- Encloses two live poles of a 240 V terminal. Datum: middle of the front face; x across, y down, z inward.
- Each pole, at x ±5: a folded brass bar 6.7 wide, from z 4.4 to 25.9, with springs that reach from y −7.5 to 11.1. Up to z 14.6, bar and lower spring have a slot 1.4 wide on the pole's middle, for the button's 1.2 blade and for ribs between the wires.
- Heater leads come from the top, 3.2 from the middle, centred at z 6.5. Supply wires come from the bottom, 3.2 from the middle, at z 15.9: 0.5 to 2.5 mm², stripped 10 mm, stopping on the bar at y −4.
- Release buttons at x ±5, y 0: shank 3.8, collar 5.3 x 0.8, travel 2 until the collar meets the bar.
- A lid closes the back, with rims 1 mm deep.
- The bay is 19.4 wide.
- A 12 mm finger must reach nothing live.
- 20,000 a year.

Two wire levels make two tiers. The housing is 19.2 wide and 26.9 deep. The front tier is 18 long; the supply's tier runs on to 21.5, which gives its wires a deeper socket.

It is moulded in flame-retardant polyamide and opens to the back, so bars and buttons drop in from one side. Two slides form the wire entries. Each supply entry has a 4.1 mm mouth, a socket for the insulation and a 1.5 mm funnel to a 2.4 mm throat just above the brass. From funnel to stop is 10.3 mm, enough for the 10 mm strip. Ribs keep each wire in its lane. The lead tier has a second, spare lane for each pole.

The wall between the poles is 2.6 mm at the back and thickens forward with the draft. The 1.6 mm face guides the buttons with 0.3 mm of play and holds their collars in. The face also has shallow recesses and small holes.

The model, in CadQuery:

```python
"""Terminal housing."""

from math import copysign, cos, radians, sin, tan
import cadquery as cq

DRAFT, PLAY, LOOSE, CORNER_R = 0.6, 0.2, 0.3, 0.5
LEAN = tan(radians(DRAFT))
WALL = 2
TERM_W = 19.2
TERM_L = 18
TERM_NOSE_W, TERM_STEP = 15.6, (3, 6)
POLE_X, WIRE_X, ENTRY_D, MOUTH_H = 5, 1.8, 4.1, 6.9
BUTTON_D = 3.8
RECESS_D, CENTRE_WELL, CENTRE_HOLE, CENTRE_HOLE_Y, END_HOLE, END_HOLE_Z = 1, 5.4, 1.8, 2.2, 1, 2.4
FACE_RECESSES = [(-5.3, -5.8, 4, 2.4), (8.2, -5.6, 0.8, 2), (0, -1, 3.4, 3), (0, 6, 3.8, 7)]  # x, y, width, length
NOSE_D, BACK_L, TERM_END, POLE_W, SOCKET_D, THROAT_D, FUNNEL_L = 3.5, 21.5, 1.2, 7.4, 3.8, 2.4, 1.5
BACK_Y, POLE_L = (BACK_L - TERM_L) / 2, BACK_L - 2 * TERM_END
FACE_T = 1.6
COLLAR_D = 5.3
COLLAR_T = 0.8
BLADE_T = 1.2
BUTTON_TRAVEL = 2
BAR_T = 0.8
STOP_Y = 4
LEAF_T, LEAF_R, LEAF_ANGLE, TIP_ANGLE, TIP_L = 0.4, 1.6, 32, 55, 1.2
TWIN_LEG = 6.5
SINGLE_LEG = 10.3
BOW_R = LEAF_R + LEAF_T
KNEE_H = TIP_L * sin(radians(TIP_ANGLE)) + LEAF_R * (cos(radians(LEAF_ANGLE)) - cos(radians(TIP_ANGLE)))
TWIN_H, SINGLE_H = (BOW_R * (1 + cos(radians(LEAF_ANGLE))) + leg * sin(radians(LEAF_ANGLE)) + KNEE_H for leg in (TWIN_LEG, SINGLE_LEG))
BAR_Z = FACE_T + COLLAR_T + BUTTON_TRAVEL
SHELF_Z = BAR_Z + BAR_T + TWIN_H
ROOF_Z = SHELF_Z + BAR_T + SINGLE_H
LEAD_Z, SUPPLY_Z = (z + BAR_T + (THROAT_D + PLAY) / 2 for z in (BAR_Z, SHELF_Z))
TIER_Z = SUPPLY_Z - ENTRY_D / 2 - TERM_END
RIM_H = 1
TERM_D = ROOF_Z + BAR_T + RIM_H


def block(x, z, width, height, y0, y1):
    """A pad or pocket that has its full size at y0 and is drafted toward y1."""
    return cq.Workplane("XZ", origin=(x, y0, z)).rect(width, height).extrude(y0 - y1, taper=DRAFT)


def pole_chambers():
    """One chamber for each pole, with a block for the entries at each end, and ribs that keep each wire in its lane."""
    slope, over = tan(radians(LEAF_ANGLE)), 0.5
    chambers = (
        cq.Workplane("XY", origin=(POLE_X, BACK_Y, TERM_D))
        .rect(POLE_W, POLE_L)
        .extrude(BAR_Z - TERM_D, taper=DRAFT)
    )
    for end, y, z, rib in ((-1, STOP_Y + PLAY / 2, LEAD_Z, LEAD_Z + THROAT_D / 2), (1, STOP_Y + BAR_T + PLAY / 2, SUPPLY_Z, SUPPLY_Z + LOOSE)):
        low, high = z + THROAT_D / 2 + over, z + ENTRY_D / 2 + over
        outline = [(end * u, v) for u, v in ((y, BAR_Z), (POLE_L, BAR_Z), (POLE_L, high), (y + PLAY + (high - low) / slope, high),
                                             (y + (low - BAR_Z) * LEAN, low))]
        chambers = chambers.cut(cq.Workplane("YZ").polyline(outline).close().extrude(TERM_W))
        chambers = chambers.cut(
            cq.Workplane("XY", origin=(POLE_X, end * (COLLAR_D + PLAY), BAR_Z))
            .rect(BLADE_T, COLLAR_D)
            .extrude(rib - BAR_Z, taper=DRAFT)
        )
    # room for the button's collar
    collar = cq.Workplane("XY", origin=(POLE_X, 0, FACE_T)).circle((COLLAR_D + LOOSE) / 2).extrude(BAR_Z - FACE_T)
    return chambers.union(collar).mirror("YZ", union=True)


def entry(x, z, mouth, throat, height):
    """A socket takes in the wire's insulation, and a funnel the bare conductor."""
    sections = []
    for y, w, h in ((mouth, ENTRY_D, height), (throat + copysign(FUNNEL_L, mouth), SOCKET_D, SOCKET_D), (throat, THROAT_D, THROAT_D)):
        section = cq.Sketch().rect(w, h).vertices().fillet(w / 2 - PLAY)
        sections.append(section.moved(cq.Location(cq.Vector(x, z - (h - w) / 2, -y))))
    return cq.Workplane("XZ").placeSketch(*sections).loft(ruled=True)


top, bottom, side = -TERM_L / 2, BACK_Y + BACK_L / 2, TERM_W / 2
entries = [(POLE_X + w, LEAD_Z, top, -STOP_Y, MOUTH_H) for w in (-WIRE_X, WIRE_X)] + [(POLE_X - WIRE_X, SUPPLY_Z, bottom, STOP_Y + BAR_T, ENTRY_D)]

housing = (
    cq.Workplane("XY", origin=(0, BACK_Y, TERM_D))
    .placeSketch(cq.Sketch().rect(TERM_W, BACK_L).vertices().fillet(CORNER_R))
    .extrude(-TERM_D, taper=DRAFT)
)

# the face narrows to a nose
housing = housing.cut(
    cq.Workplane("XY")
    .polyline([(TERM_NOSE_W / 2, BACK_L), (TERM_NOSE_W / 2, TERM_STEP[1]), (side, TERM_STEP[0]), (side, BACK_L)])
    .close()
    .extrude(NOSE_D, taper=DRAFT)
    .mirror("YZ", union=True)
)

# only the supply's tier has the full length
housing = housing.cut(cq.Workplane("XY", origin=(0, TERM_L, 0)).rect(2 * TERM_W, TERM_L).extrude(TIER_Z, taper=DRAFT))

for x, z, mouth, throat, height in entries:
    for s in (1, -1):
        housing = housing.cut(entry(s * x, z, mouth, throat, height))
housing = housing.cut(pole_chambers())

for x in (POLE_X, -POLE_X):  # cored out in front of the supply entries
    for width, z0, z1 in ((POLE_W - TERM_END, NOSE_D + TERM_END, TIER_Z - PLAY), (NOSE_D, FACE_T, LEAD_Z)):
        housing = housing.cut(block(x, (z0 + z1) / 2, width, z1 - z0, bottom, STOP_Y + BAR_T + WALL))

# guides of the buttons
housing = housing.cut(
    cq.Workplane("XY").pushPoints([(POLE_X, 0), (-POLE_X, 0)]).circle((BUTTON_D + LOOSE) / 2).extrude(FACE_T)
)
housing = housing.cut(block(0, END_HOLE_Z, END_HOLE, END_HOLE, top, top + WALL))

for x, y, width, length in FACE_RECESSES:
    housing = housing.cut(cq.Workplane("XY", origin=(x, y, 0)).rect(width, length).extrude(RECESS_D))
for diameter, depth in ((CENTRE_WELL, RECESS_D), (CENTRE_HOLE, NOSE_D)):
    housing = housing.cut(cq.Workplane("XY", origin=(0, CENTRE_HOLE_Y, 0)).circle(diameter / 2).extrude(depth))

result = housing
```
